A water pump has one port for filling and one for draining, each closed by the same removable part.

- Port: G1/4 thread, 13.16 mm across with 1.337 mm pitch, threaded 14 mm deep from a machined face at least 24 mm across.
- A flat copper sealing washer, 13.3 mm bore, 18 mm outside and 1 mm thick, lies on that face and must stay centred.
- Inside is water at 10 bar and up to 70 °C; the port is in cast iron.
- The part is removed every season with an ordinary spanner and must not rust into its thread.
- Two go into each pump, so 10,000 are needed a year.

Pressure is a small load here: 1 N/mm² on a 13.16 mm circle pushes with 136 N. Corrosion and spanner wear matter more, so I use free-cutting brass, which will not rust into the iron.

Hexagon bar of 18 mm across flats gives the spanner faces without milling and covers the washer's 18 mm width. A lathe then does the rest. The head is 6 mm high, with its corners chamfered.

The shank is 12 mm long. With the washer under the head it reaches 11 mm into the 14 mm thread, so its tip cannot bottom before the washer is squeezed.

Under the head I leave a plain collar 0.6 mm long at the full 13.16 mm, which centres the washer's 13.3 mm bore. A collar as long as the washer's 1 mm thickness would land on the port's first thread as the copper is squeezed, and the joint could leak; at 0.6 mm the copper can give up to 0.4 mm before they touch. Next comes a relief 2.4 mm wide and 11 mm across, where the threading tool runs out. A 1 mm chamfer at the tip helps the thread start.

The part in OpenSCAD (millimetres):

```openscad
// Plug.

$fn = 96;

PLUG_D = 13.16;
PLUG_L = 12;
PLUG_AF = 18;
PLUG_HEAD = 6;
PLUG_RELIEF = [11, 2.4];  // diameter, width
PLUG_COLLAR = 0.6;  // shorter than the squeezed washer, so that it stays off the port's thread
PLUG_CHAMFER = 1;
eps = 0.01;

// A hexagon on z = 0, its top corners chamfered at 30 degrees.
module hexagon(flats, height) {
    difference() {
        linear_extrude(height)
            circle(r = flats / 2 / cos(30), $fn = 6);
        rotate_extrude()
            polygon([
                [flats / 2 - 0.5 - eps, height + eps * tan(30)],
                [flats / 2 + 2.5, height - 3 * tan(30)],
                [flats / 2 + 2.5, height + eps * tan(30)]
            ]);
    }
}

// The stepped shaft below the head, chamfered at its end.
module shaft() {
    relief_z = -PLUG_COLLAR - PLUG_RELIEF[1];
    rotate_extrude()
        polygon([
            [0, -PLUG_L],
            [PLUG_D / 2 - PLUG_CHAMFER, -PLUG_L],
            [PLUG_D / 2, -PLUG_L + PLUG_CHAMFER],
            [PLUG_D / 2, relief_z],
            [PLUG_RELIEF[0] / 2, relief_z],
            [PLUG_RELIEF[0] / 2, -PLUG_COLLAR],
            [PLUG_D / 2, -PLUG_COLLAR],  // the last step centres the washer
            [PLUG_D / 2, eps],
            [0, eps]
        ]);
}

union() {
    shaft();
    hexagon(PLUG_AF, PLUG_HEAD);
}
```
